Steel lifting strips hang on lugs at each side of a round underwater hull. Each pair of lugs needs a cover that keeps the strip from moving outward off them and leaves nothing for a thin tether to catch on. Datum: the hull's axis, midway between the lugs; x outward, y up, z along the hull.
- Strip: outside radius 120, 68 wide, lower end at y -27.
- Lugs: at y 0, z ±24; 12 long, 14 high, ends at x 123. Each has an M6 thread along x, for button-head screws with 18 mm washers.
- The hoisting load goes straight from strip to lug. The cover sees only screw pressure, hand loads and knocks.
- Sun, salt water, 300 m depth.
- Two per vehicle, 80 a year.

With no hoisting load to carry, plastic is enough, and ASA stands sunlight and salt water. Eighty a year suits printing. The flat outer face lies on the bed, and the hollow side and its pockets open upward.

The back is hollowed to radius 120 to sit on the strip. The block is 68 wide like the strip and 54 high, so it covers the strip's lower end. Two pockets, 13 x 15, clear the lugs by 0.5 mm all round. Their floors stand 0.1 mm off the lug ends, so the screws press the block on to the strip before it touches the lugs.

The outer face is at x 126, which leaves 2.9 mm of plastic under each washer. Its upper and lower edges are rounded to 3 mm so that a tether slides over them. The front and rear edges, at z ±34, are rounded to 1 mm, as a tether that slides along the hull can catch on square ones; the washers reach z ±33 and leave no room for more. A 5 mm vent passes through between the screws, at y 10. Alone it would end on the solid strip, 15 mm from either pocket, and vent nothing. A groove in the hollow side, 5 wide at y 8 and with its floor at x 122, therefore runs from pocket to pocket and joins both to the vent.

The model, in build123d:

```python
"""Band block."""

from build123d import *

HULL_R = 115
BAND_W = 68
BAND_T = 4
LINER_T = 1
BAND_SCREW = 24
BAND_R = HULL_R + LINER_T + BAND_T
BLOCK_FACE, BLOCK_H, BLOCK_VENT = 126, 54, 10
BLOCK_EDGE = 1  # rounds the front and rear edges, up to the washers
GROOVE_AT, GROOVE_W, GROOVE_DEPTH = 8, 5, 2  # joins both pockets to the vent
HULL_LUG_R, HULL_LUG_L, HULL_LUG_W = 123, 12, 14  # part of the hull's wall, which no hole pierces; the band hangs on them
CLEAR = {3: 3.4, 4: 4.5, 5: 5.5, 6: 6.6}  # ISO 273, medium
CUT = Mode.SUBTRACT
DOWN = (Align.CENTER, Align.CENTER, Align.MAX)
STARBOARD = Rot(0, 90, 0)


def radial(angle, z, r=HULL_R):
    """A place on a cylinder about Z, looking outward."""
    return Rot(0, 0, angle) * Pos(r, 0, z) * STARBOARD


def outline(points, plane=Plane.XZ):
    """A sketch through corners (u, v), or (u, v, radius) where they are rounded."""
    with BuildSketch(plane) as sketch:
        with BuildLine():
            Polyline([p[:2] for p in points], close=True)
        make_face()
        for u, v, radius in (p for p in points if len(p) == 3):
            fillet(sketch.vertices().sort_by_distance((u, v, 0))[0], radius)
    return sketch.sketch


def drilled(places, d, depth, above=0.2):
    with Locations(*[place * Pos(0, 0, above) for place in places]):
        Cylinder(d / 2, depth + above, align=DOWN, mode=CUT)


with BuildPart() as part:
    extrude(outline([(110, -BLOCK_H / 2), (BLOCK_FACE, -BLOCK_H / 2, 3), (BLOCK_FACE, BLOCK_H / 2, 3), (110, BLOCK_H / 2)], Plane.XY), BAND_W / 2, both=True)
    Cylinder(BAND_R, BAND_W, rotation=(0, 0, 180), mode=CUT)
    fillet(part.edges().filter_by(Axis.Y).group_by(Axis.X)[-1], BLOCK_EDGE)
    with Locations(*[radial(0, z, HULL_LUG_R + 0.1) for z in (-BAND_SCREW, BAND_SCREW)]):
        Box(HULL_LUG_L + 1, HULL_LUG_W + 1, 10, align=DOWN, mode=CUT)
    with Locations(Pos(BAND_R + GROOVE_DEPTH, GROOVE_AT, 0) * STARBOARD):
        Box(2 * BAND_SCREW - HULL_LUG_L, GROOVE_W, 10, align=DOWN, mode=CUT)
    drilled([radial(0, z, BLOCK_FACE) for z in (-BAND_SCREW, BAND_SCREW)], CLEAR[6], 15)
    drilled([Pos(BLOCK_FACE, BLOCK_VENT) * STARBOARD], 5, 15)

result = part.part
```
